Please design the inner wall of the right housing on a laser cutter. It carries the edge of the lid opening, while the gantry passes beneath. Positions are y from mid-depth (rear positive) and z from the floor.

The wall meets the housing's 1.5 mm shell inside: top at z = 1078.5, front at y = -678.5, with a slope between. The slope's outer corners are at y = -530, z = 1080 and y = -680, z = 985. It ends at a partition at y = 510. A lid ledge of 1.5 mm sheet on its face runs 24 mm inside the shell's outer outline, down to z = 822 at the front. A gas spring pushes with up to 325 N on a 140 x 35 mm pad centred at y = -320, z = 1037.

Moving parts cross the wall's plane up to z = 970, from y = -630 to 430; ahead of y = -615 they stay below z = 960. A latch bolt enters at y = -675 to -669, z = 791 to 799. A switch needs two M3 standoffs, 18 mm apart, at y = -460, z = 1040, and a 12 mm cable grommet at y = -405, same height. 600 a year.

The wall must reach every place that loads it and stay out of the gantry's way, so it becomes a band along the shell's top and slope with one leg at the front, open below. It is flat 1.5 mm DC01, laser-cut, and welded to the shell along its top, slope and front.

Ahead of y = -325 the lower edge lies at z = 982, which clears the moving parts by 12 mm. Behind that it steps up to 1020, and so still backs the spring's pad almost to its lower edge. Further back it rises to 1040, leaving 14.5 mm of sheet below the ledge.

A leg 43.5 mm wide runs down the front to carry the ledge there. It ends 5 mm short of the moving parts. A 20 mm bevel joins it to the edge at 982, and clears them by 5 mm too. A notch at its foot clears the latch bolt by 1 mm above and 1.5 mm behind, but by only 0.5 mm at the bolt's upper rear corner, where the notch is rounded to 3 mm. That is too little for a welded housing, so the notch must be cut 1 mm higher and 1 mm further back, which leaves 1.9 mm at that corner. The switch gets two 4.2 mm holes for press-in standoffs.

CAD program (CadQuery, mm):

```python
"""Right cheek."""

import cadquery as cq

STANDOFF_HOLE = {3: 4.2, 5: 7.1}
T, BEND = 1.5, 3  # sheet, and the radius of the wall's corners, as inside the shell's bends
Y_OUT = 680
Z_TOP = 1080
Z_SEAM = 783
Z_KNEE = 985
Y_BROW = -530  # where the slope meets the top
PROFILE = [(Y_OUT, Z_SEAM), (Y_OUT, Z_TOP), (Y_BROW, Z_TOP), (-Y_OUT, Z_KNEE), (-Y_OUT, Z_SEAM)]
Y_PARTITION = 510  # the partition's front face
Z_LATCH = 795
Y_CHEEK_STEP = -325
SMALL_GROMMET = 12
CHEEK_HOLE = (-405, 1040)
REED_HOLES = 18
LID_REED = (-460, 1040)


def both(half):
    return (-half, half)


def inward(path, by):
    """The path moved to its left."""
    corners = [cq.Vector(*p) for p in path]
    lefts = [cq.Vector(0, 0, 1).cross(b - a).normalized() for a, b in zip(corners, corners[1:])]
    moved = [p + (u + v) * (by / (1 + u.dot(v))) for p, u, v in zip(corners, [lefts[0], *lefts], [*lefts, lefts[-1]])]
    return [(p.x, p.y) for p in moved]


def cheek():
    """A housing's inner wall: the gantry passes under it, and the latch bolt enters its notch."""
    _, _, brow, knee, _ = inward(PROFILE, T)
    notch, jamb, step, top = (-Y_OUT + 12.5, Z_LATCH + 5), -Y_OUT + 45, Y_CHEEK_STEP, Z_TOP - T
    edge = [(jamb, Z_SEAM), (jamb, 962), (jamb + 20, 982), (step, 982), (step, 1020), (step + 107, 1020), (step + 127, 1040), (Y_PARTITION, 1040)]
    outline = [(Y_PARTITION, top), brow, knee, (knee[0], notch[1]), notch, (notch[0], Z_SEAM), *edge]
    return cq.Workplane("YZ").polyline(outline).close().extrude(T).edges("|X").fillet(BEND)


result = (
    cheek()
    .pushPoints([(LID_REED[0] + y, LID_REED[1]) for y in both(REED_HOLES / 2)])
    .circle(STANDOFF_HOLE[3] / 2)
    .cutBlind(T)
    .pushPoints([CHEEK_HOLE])
    .circle(SMALL_GROMMET / 2)
    .cutBlind(T)
)
```
